The tail of a toy helicopter is a boom with a fin, in two halves that meet at x = 0. This is the right half (x negative). Points are (y back, z up), in mm.

- Base: its rear wall leans forward, from y 144.5 at z 12.5 to y 143.9 at z 46.7. There its flat roof begins, and the boom's front end lies over it from y 132. From the wall a tongue, 3.4 thick about x = 0, z 36 to 46.6, runs back to y 167.
- Left half: bosses of 4.6 mm at (150.5, 41.3) and (162, 41.3) pass through the tongue; a third at (186, 47) ends at x -1. All take 2.3 × 8 screws from the right.
- Left half's fin: 2 mm pins at (227, 79) and (231, 61), 1.1 long.
- Tailplane: a tab 16 × 2 and 4 long, centred on (208, 48.5), root at x -8.
- A free rotor blade may come down on the boom from above, no further back than y 174, and must slide off sideways.
- Load: 10 N down at the tailplane.
- Tail's end: y 270 at most. 150,000 a year.

Splitting the tail on its centre plane lets each half be a simple open shell, moulded in ABS, which also takes the cement for fin and tailplane. The boom's wall is 1.7 mm; the slim fin has 1.2 mm.

The falling blade decides the boom's upper shape: a sharp ridge with a roof that slopes at 52 degrees. The raised panels on it lap like shingles, so that the blade meets no edge on its way down.

Two hollow towers reach to x -1.7 and bear on the tongue, while their screws pull the left half against its other side. The bosses are 11.5 mm apart, so 10 N at y 208 loads the front one with 40 N and the rear one with 50 N. The third tower's rim stands round the left half's boss and locates the boom; two small holes take the fin's pins. Screw heads sink into the towers on 2 mm seats.

The tailplane's tab enters a slot in a raised pad, with 0.03 mm all round at its mouth for cement. Before and behind the slot a solid pad would be about 4.4 mm thick against the wall's 1.7 mm, and its face would sink. So each end is cored from inside with a pocket 2.2 mm long and 2.8 mm high, 10.9 mm from the slot's middle and as deep as x -6.3, which leaves walls of about 1.7 mm.

The part in build123d (millimetres):

```python
"""Right tail."""

from functools import cache
from math import radians, sin, tan
from build123d import *

CUT = Mode.SUBTRACT
WALL, DRAFT, PIN_DRAFT = 1.7, 1, 0.6
CLEAR_D = 2.6
BOSS_D = 4.6
HEAD_ROOM_D = 4.8
TOWER_D = 7.2
SEAT = 2
SPIGOT = 1
THIN_D = 2
GLUE = 0.06
REAR = 144.5
BOOM = [(0, 132, 46), (5, 132.3, 46.1), (0, 132, 48), (4.9, 132.3, 47.6), (0, 152, 56.4), (10.5, 150, 43), (10.3, 144, 35), (0, 143.8, 31), (7, 144, 31.3),
        (0, 233, 56), (5, 231, 49), (4.5, 230.5, 43.5), (0, 232, 41), (2.5, 231, 41.2), (0, 235, 49)]
BOOM_PANELS = [(49.5, 0.35), (53.2, 0.7)]  # the lower edge of each, and how high it lies on the roof
FIN = [(0, 174, 55), (0, 203, 86), (0, 234, 86), (0, 245, 52), (0, 234, 44), (0.7, 174.2, 55), (0.7, 203.1, 85.9), (0.7, 233.9, 85.9), (0.7, 244.9, 52),
       (0.7, 234, 44.1), (3.4, 188, 55), (2.2, 207, 85.5), (2.2, 231, 85.5), (3.4, 236, 52)]
TAIL_TONGUE, TAIL_TONGUE_HALF = (167, 36, 46.6), 1.7  # its rear end, underside and top
TAIL_SCREWS = [(150.5, 41.3), (162, 41.3), (186, 47)]  # the first two clamp the tongue
FIN_PINS = [(227, 79), (231, 61)]
TAILPLANE_AT = (8, 208, 48.5)


def spot(axis, u, v, w):
    """The point at w along an axis and (u, v) across it."""
    return Vector({"x": (w, u, v), "y": (u, w, v), "z": (u, v, w)}[axis])


def rect(u0, u1, v0, v1, r=0):
    return [(u0, v0, r), (u1, v0, r), (u1, v1, r), (u0, v1, r)]


def moved(points, by):
    return [(p[0] + by[0], p[1] + by[1], *p[2:]) for p in points]


def corners(points):
    """Each corner of an outline (u, v, radius), with the unit ways to its two neighbours."""
    for k, p in enumerate(points):
        here = Vector(*p[:2])
        yield here, (Vector(*points[k - 1][:2]) - here).normalized(), (Vector(*points[(k + 1) % len(points)][:2]) - here).normalized(), p[2] if len(p) > 2 else 0


def inset(points, by):
    """The outline moved inward."""
    turn = 1 if sum(a[0] * b[1] - a[1] * b[0] for a, b in zip(points, [*points[1:], points[0]])) > 0 else -1
    out = []
    for here, back, on, r in corners(points):
        first, second = Vector(back.Y, -back.X) * turn, Vector(-on.Y, on.X) * turn
        p = here + (first + second) * (by / (1 + first.dot(second)))
        out.append((p.X, p.Y, r and max(r - (by if on.cross(back).Z * turn > 0 else -by), 0.2)))
    return out


def outline(points, axis, at):
    """A closed sketch of lines and corner arcs across an axis."""
    ends, edges = [], []
    for here, back, on, r in corners(points):
        half = radians(back.get_angle(on)) / 2
        a, b, c = (spot(axis, p.X, p.Y, at) for p in (here + back * (r / tan(half)), here + (back + on).normalized() * (r / sin(half) - r) if r else here,
                                                      here + on * (r / tan(half))))
        ends.append((a, c, [Edge.make_three_point_arc(a, b, c)] if r else []))
    for (_, leave, arc), (reach, _, _) in zip(ends, [*ends[1:], ends[0]]):
        edges += [*arc, Edge.make_line(leave, reach)]
    return Wire(edges)


def pad(points, axis, start, end, draft=DRAFT):
    """An outline extruded along an axis; it narrows by the draft from start to end."""
    if not draft:
        return Solid.extrude(Face(outline(points, axis, start)), spot(axis, 0, 0, end - start))
    return Solid.make_loft([outline(points, axis, start), outline(inset(points, abs(end - start) * tan(radians(draft))), axis, end)], ruled=True)


def peg(at, d, axis, start, end, draft=PIN_DRAFT):
    """A round boss or hole, d across at its start."""
    plane, length = Plane(spot(axis, *at, start), z_dir=spot(axis, 0, 0, end - start)), abs(end - start)
    return Solid.make_cone(d / 2, d / 2 - length * tan(radians(draft)), length, plane) if draft else Solid.make_cylinder(d / 2, length, plane)


def hole(at, d, axis, start, end):
    """A straight hole for a shaft or a screw."""
    return peg(at, d, axis, start, end, 0)


def facets(points, wall=0, open_to=None):
    """The faceted body over some corners; with a wall, the room in it, which breaks through the face that looks toward open_to."""
    body = ConvexPolyhedron(points, mode=Mode.PRIVATE).solid()
    if not wall:
        return body
    box = body.bounding_box()
    room = Solid.make_box(*(size + 2 for size in box.size), Plane(box.min - Vector(1, 1, 1)))
    for face in body.faces():
        way = face.normal_at()
        if not open_to or way.dot(Vector(open_to)) < 0.999:
            room = room.split(Plane(face.center() - way * wall, z_dir=way), Keep.BOTTOM)
    return room


def shifted(shape, x=0, y=0, z=0):
    return shape.moved(Location((x, y, z)))


def screw_tower(at, axis, outside, top):
    """The hollow tower that takes a screw's head, from the outside of a shell to the joint face."""
    return peg(at, TOWER_D, axis, top, outside, -PIN_DRAFT)


def socket_tower(at, axis, outside, top, play=(0, 0)):
    """A tower whose rim stands round the end of the other shell's boss, and so locates it; with play one way its socket is a slot, with play both ways it is clear."""
    rim = top + (SPIGOT if top > outside else -SPIGOT)
    wide, long = (BOSS_D + GLUE + more for more in play)
    if wide == long:
        socket = peg(at, wide, axis, top, rim, -3)
    else:
        socket = pad(moved(rect(-wide / 2, wide / 2, -long / 2, long / 2, BOSS_D / 2 - 0.1), at), axis, top, rim, -3)
    return screw_tower(at, axis, outside, rim) - socket


def screw_way(at, axis, outside, top, play=0):
    """Head room and clearance hole in such a tower."""
    way = 1 if top > outside else -1
    return [peg(at, HEAD_ROOM_D + play, axis, top - way * SEAT, outside, -PIN_DRAFT), hole(at, CLEAR_D + play, axis, top - way * (SEAT + 1), top + way * 0.1)]


@cache
def tail_half():
    """Boom and fin, split on the centre plane. The boom's sharp ridge and 52 degree roof turn a falling rotor blade aside;
    its panels lap like shingles, so that the blade meets no edge."""
    x, y, z = TAILPLANE_AT
    base = pad([(120, 20), (REAR - 0.05, 20), (REAR - 0.55, 46.8), (120, 46.8)], "x", -1, 20, -PIN_DRAFT)
    with BuildPart() as tail:
        add([facets(BOOM), facets(FIN), pad(rect(y - 14, y + 14, z - 3.4, z + 3.4, 3), "x", 3, x, 5),
             *[shifted(facets(BOOM), z=high) & pad(rect(120, 231, low, 60), "x", 0, 12) for low, high in BOOM_PANELS],
             shifted(facets(FIN), x=0.3) & pad([(222, 83), (232, 83), (240, 57), (224, 57)], "x", 1, 5, 5),
             shifted(facets(BOOM), x=0.5) & pad([(172, 42), (181, 42.6), (181, 44), (172, 43.4)], "x", 5, 12, 5)])
        add([facets(BOOM, WALL, (-1, 0, 0)), facets(FIN, 1.2, (-1, 0, 0)), base, pad(rect(y - 8.03, y + 8.03, z - 1.03, z + 1.03), "x", x, 0, -PIN_DRAFT)], mode=CUT)
        add(pad(rect(REAR - 1, REAR + 0.5, 20, TAIL_TONGUE[2]), "x", 0, TAIL_TONGUE_HALF + 0.3, 0), mode=CUT)
        # a pocket before and behind the tailplane's slot keeps the pad's face from sinking
        add([pad(rect(y + v - 1.1, y + v + 1.1, z - 1.4, z + 1.4), "x", 2, x - WALL, PIN_DRAFT) for v in (-10.9, 10.9)], mode=CUT)
    return tail.part


TAIL_JOINTS = (-TAIL_TONGUE_HALF, -TAIL_TONGUE_HALF, -SPIGOT)  # x of each screw's joint face


def fin_posts():
    return [peg(at, 4, "x", 0, 4, -PIN_DRAFT) & facets(FIN) for at in FIN_PINS]


with BuildPart() as tail:
    towers = [*[screw_tower(at, "x", -11, TAIL_JOINTS[0]) for at in TAIL_SCREWS[:2]], socket_tower(TAIL_SCREWS[2], "x", -11, TAIL_JOINTS[2])]
    add([*[part.mirror(Plane.YZ) for part in (tail_half(), *fin_posts())], *[tower & facets(BOOM).mirror(Plane.YZ) for tower in towers]])
    add([*[way for at, x in zip(TAIL_SCREWS, TAIL_JOINTS) for way in screw_way(at, "x", -12, x)],
         *[peg(at, THIN_D + GLUE, "x", 0, -SPIGOT - 0.2, 2) for at in FIN_PINS]], mode=CUT)

result = tail.part
```
